Please design the small gear on the motor of a toy quadcopter's rotor. It drives an acetal gear of 72 teeth, module 0.3, 20 degree pressure angle, profile shift -0.2, with a face 2.1 mm wide. Its teeth are thinned by 0.07 mm at the pitch circle, which gives the pair its backlash. The centres are 12.2 mm apart and the reduction is 8:1.

The motor's spindle is 1.0 mm thick with a fine knurl that stands 0.03 mm proud, and it sticks out 5.2 mm from the can. A fixed deck takes the first 1.2 mm of that. The mating gear's face lies from 2.2 to 4.3 mm from the can. The motor turns at up to 44,000 rpm and gives 1.5 mN m at full throttle, or about 6 mN m for 50 ms when the rotor is blocked. There is no oil, and some dust gets in. The gear has to stay on without glue. We use 400,000 a year.

Eight to one against 72 teeth means 9 teeth. So few would be badly undercut at 20 degrees, so I shift the profile out by 0.35. Full relief would take (17 - 9)/17 = 0.47, but this removes most of it and keeps some width at the tips.

The tooth force is 1.5 / 1.35 = 1.1 N. Over the 2.1 mm face, with a form factor of about 0.25, that is 1.1 / (2.1 × 0.3 × 0.25) = 7 MPa, or 28 MPa when blocked, which a moulded plastic carries. I choose PA6, since nylon runs dry against acetal better than acetal against itself. The bore is 0.95 mm, so the knurl cuts its own grooves, and 0.6 mm of nylon remains under the tooth roots to hold the press fit. At 3.5 mm the pinion overlaps the gear's face by 0.7 mm at each end, which forgives the depth to which it is pressed. All teeth lie in one mould half, so no parting line crosses them.

The model, in CadQuery:

```python
"""Pinion. z = 0 is the end away from the motor, 5.0 mm from the can, and z runs toward the can."""

import math
import cadquery as cq

MODULE = 0.3
PINION_TEETH = 9
PINION_SHIFT = 0.35
PINION_WIDTH = 3.5
PINION_BORE = 0.95


def gear_outline(teeth, shift, backlash):
    """Involute teeth of 20 degrees, the first on +x."""
    pitch, pressure = MODULE * teeth / 2, math.radians(20)
    base, tip, root = pitch * math.cos(pressure), pitch + MODULE * (1 + shift), pitch - MODULE * (1.25 - shift)
    involute = lambda angle: math.tan(angle) - angle
    thick = (MODULE * (math.pi / 2 + 2 * shift * math.tan(pressure)) - backlash) / (2 * pitch) + involute(pressure)
    half = lambda r: thick - involute(math.acos(min(base / r, 1)))
    start = max(base, root)
    middle = (start + tip) / 2

    def at(r, way, k):
        angle = 2 * math.pi * k / teeth + way * half(r)
        return r * math.cos(angle), r * math.sin(angle)

    outline = cq.Workplane("XY").moveTo(*at(root, -1, 0))
    for k in range(teeth):
        if k > 0:
            outline = outline.lineTo(*at(root, -1, k))
        if start > root:
            outline = outline.lineTo(*at(start, -1, k))
        outline = (
            outline.threePointArc(at(middle, -1, k), at(tip, -1, k))
            .lineTo(*at(tip, 1, k))
            .threePointArc(at(middle, 1, k), at(start, 1, k))
        )
        if start > root:
            outline = outline.lineTo(*at(root, 1, k))
    return outline.close()


pinion = (
    gear_outline(PINION_TEETH, PINION_SHIFT, 0)
    .extrude(PINION_WIDTH)
    .faces(">Z")
    .workplane(origin=(0, 0, 0))
    .hole(PINION_BORE)
)

result = pinion
```
